- Hangs a gearmotor under the 4 mm acrylic base plate of a small robot car. One form must serve both sides.
- Datum: midway between the gearmotor's two mounting holes, which are 17.5 mm apart, one above the other.
- The plate's underside is 12 mm above the datum. Two M3 x 8 screws come down through it, 8 mm apart along the car, on a line 3 mm inboard of the gearmotor's face.
- M3 x 30 screws pass through the 18.8 mm gearbox and must still fill a 4 mm nut on the far side.
- The plate's screws may be tightened to 0.1 N m only, about 167 N each.
- The wheel pushes up with 6.4 N, 39.7 mm outboard of the plate's screws and 20.6 mm ahead of the datum. The motor stalls at 0.08 N m.
- 40,000 a year, for dry indoor use.

The joint to the plate decides the thickness. The wheel tips the block with 6.4 x 39.7 = 254 N mm, against a preload of 333 N. A seat of width t stays closed up to 333 x t/6, so 6 mm holds 333 N mm, while 4 mm would open at 222. With the 6.4 x 20.6 = 132 N mm lengthwise it only just holds, and a stall can briefly open one corner. With 6 mm, the 30 mm screws also pass right through the nut, with 1.2 mm over.

Aluminium flat bar, 14 x 6 mm, takes threads directly and is sawn to 24 mm. The end that seats on the plate is faced square, since it sets the wheel upright.

Two M3 holes enter that end, threaded 7 mm deep. The screws use 4 mm, so they cannot bottom. The upper 3.2 mm cross hole runs between them, and the wall left to each thread is 0.9 mm, the thinnest place in the part. The block is symmetrical, so the same piece fits left and right.

The part in build123d (millimetres):

```python
"""Motor block."""

from math import radians, tan
from build123d import *

M3 = 3.0
M3_TAP_DRILL = 2.5
DRILL_POINT = M3_TAP_DRILL / 2 / tan(radians(59))
MOUNT_PITCH = 17.5
BLOCK_L = 24
BLOCK_W = 14
BLOCK_T = 6
BLOCK_HOLE = 3.2
BLOCK_PITCH = 8
THREAD_DEPTH, DRILL_DEPTH, COUNTERSINK = 7, 9, 3.4  # the block's blind M3 holes


def tapped_hole(thread):
    """Half section of a blind M3 hole that enters at z = 0 and runs to -z."""
    drilled = thread + DRILL_DEPTH - THREAD_DEPTH
    with BuildSketch(Plane.XZ) as section:
        with BuildLine():
            Polyline((0, 0), (COUNTERSINK / 2, 0), (M3 / 2, (M3 - COUNTERSINK) / 2), (M3 / 2, -thread), (M3_TAP_DRILL / 2, -thread),
                     (M3_TAP_DRILL / 2, -drilled), (0, -drilled - DRILL_POINT), close=True)
        make_face()
    return section.sketch


with BuildPart() as block:
    Box(BLOCK_W, BLOCK_T, BLOCK_L)
    with Locations(Plane.XZ), GridLocations(0, MOUNT_PITCH, 1, 2):
        Hole(BLOCK_HOLE / 2)
    hole = revolve(tapped_hole(THREAD_DEPTH), Axis.Z, mode=Mode.PRIVATE)
    with Locations((0, 0, BLOCK_L / 2)), GridLocations(BLOCK_PITCH, 0, 2, 1):
        add(hole, mode=Mode.SUBTRACT)

result = block.part
```
